- Two of these go into each machine stand, 40 a year.
- Job: tie the front and rear leg together near the floor, so that they cannot spread.
- Neighbours: two steel legs, 60 × 60, with flat faces 940 mm apart. The stretcher meets each on its centre line, 148 mm above the leg's lower end.
- A tube, 40 high, meets each leg at the same height on the next face.
- Load: someone stands on it, 1,000 N at mid-length.
- The stand is painted as a whole and stays indoors.

A person's weight at mid-length is the case that sizes this piece. Square steel tube, 40 × 40 with a 3 mm wall and rounded corners, has a section modulus of 4,760 mm³. Taken as simply supported, the stress is 1,000 × 940/4/4,760 = 49 MPa, against 235 MPa at yield.

The 40 mm width leaves 10 mm of the leg's face on each side, which is room for a weld all round. The tube is sawn square to 940 mm, so the legs' spacing follows from its length.

Both ends are closed by the welds. A 4 mm vent in the middle of the lower face lets the hot air out; without it, the air would blow through the last of the weld.

The model, in FreeCAD:

```python
"""Stretcher. Its length lies along Z, from one end at z = 0; the face toward -Y is the lower one in the stand."""

import FreeCAD as App
import Part
from FreeCAD import Vector

STAND_L = 1060
LEG, TUBE_WALL, TUBE_R = 60, 3, 5
APRON_NARROW = 40
VENT = 4  # lets the air out of a tube while it is welded
LONG_TUBE_L = STAND_L - 2 * LEG


def rounded_bar(w, h, length, r):
    bar = Part.makeBox(w, h, length, Vector(-w / 2, -h / 2, 0))
    corners = [e for e in bar.Edges if abs(e.CenterOfMass.z - length / 2) < 0.001]
    return bar.makeFillet(r, corners)


def steel_tube(w, h, length):
    outside = rounded_bar(w, h, length, TUBE_R)
    inside = rounded_bar(w - 2 * TUBE_WALL, h - 2 * TUBE_WALL, length, TUBE_R - TUBE_WALL)
    return outside.cut(inside)


tube = steel_tube(APRON_NARROW, APRON_NARROW, LONG_TUBE_L)
stretcher_vent = Part.makeCylinder(VENT / 2, TUBE_WALL, Vector(0, -APRON_NARROW / 2, LONG_TUBE_L / 2), Vector(0, 1, 0))

result = tube.cut(stretcher_vent)
Part.show(result)
```
